- The first of several reflecting walls round a heater that glows at up to 1700 °C.
- Datum: the foot of a step on the furnace floor, z = 0. The step is 37.3 mm across and 1.2 mm high, and locates the shield.
- Inside: insulating rings, 37.3 mm across, which may lean on the shield with 2.2 N.
- Outside: the next shield, 38.3 mm bore. Spacer wires, 0.2 mm thick, stand between the two and pass the load on.
- Above: an earthed plate with its underside at z = 133.9, which the shield must not touch when hot.
- Expect growth of about 1%.
- Vacuum of 1e-10 mbar. Build rate 200 a year.

This wall faces the heater directly, so it is tantalum, which keeps its shape at that heat and has almost no vapour. A reflector need not be thick: 0.15 mm foil keeps it light and conducts little heat along its length.

The foil is cut flat, rolled and welded along a butt seam, so it has one thickness all round and no overlap to foul its neighbours. The 37.5 mm bore slips over the 37.3 mm step and past the rings with 0.1 mm to spare. Outside it measures 37.8 mm, which leaves a 0.25 mm gap to the next shield, just enough for the 0.2 mm wires.

The shield is 132.3 mm long. It stands on the step's foot and ends 1.6 mm under the plate. Growth of 1% takes 1.3 mm of that, so the hot shield stays free and does not buckle.

CAD program (CadQuery, mm):

```python
"""Inner shield."""

import cadquery as cq

MOUTH_Z = 283
SEAM_GAP = 0.05
FLOOR_TOP_Z = 150
STEP_H = 1.2
SEAT_T = 0.3
SEAT_SKIRT = 6.5
SHIELD_T, SHIELD_BORES = 0.15, (39.1, 38.3, 37.5)
SHIELD_ZS = [FLOOR_TOP_Z - STEP_H * (3 - n) for n in range(3)]
SHIELD_GROWTH = 1.6  # room under the lip seat
SHIELD_TOP_ZS = [MOUTH_Z - SEAT_T - skirt - SHIELD_GROWTH for skirt in (SEAT_SKIRT, 0, 0)]


def tube(d, bore, length):
    return cq.Workplane("XY").circle(d / 2).circle(bore / 2).extrude(length)


def rolled(bore, t, length):
    """Sheet rolled to a tube, with its welded butt seam toward +x."""
    seam = cq.Workplane("XY").center(bore / 2, 0).rect(4 * t, SEAM_GAP).extrude(length)
    return tube(bore + 2 * t, bore, length).cut(seam)


n = 2

result = rolled(SHIELD_BORES[n], SHIELD_T, SHIELD_TOP_ZS[n] - SHIELD_ZS[n])
```
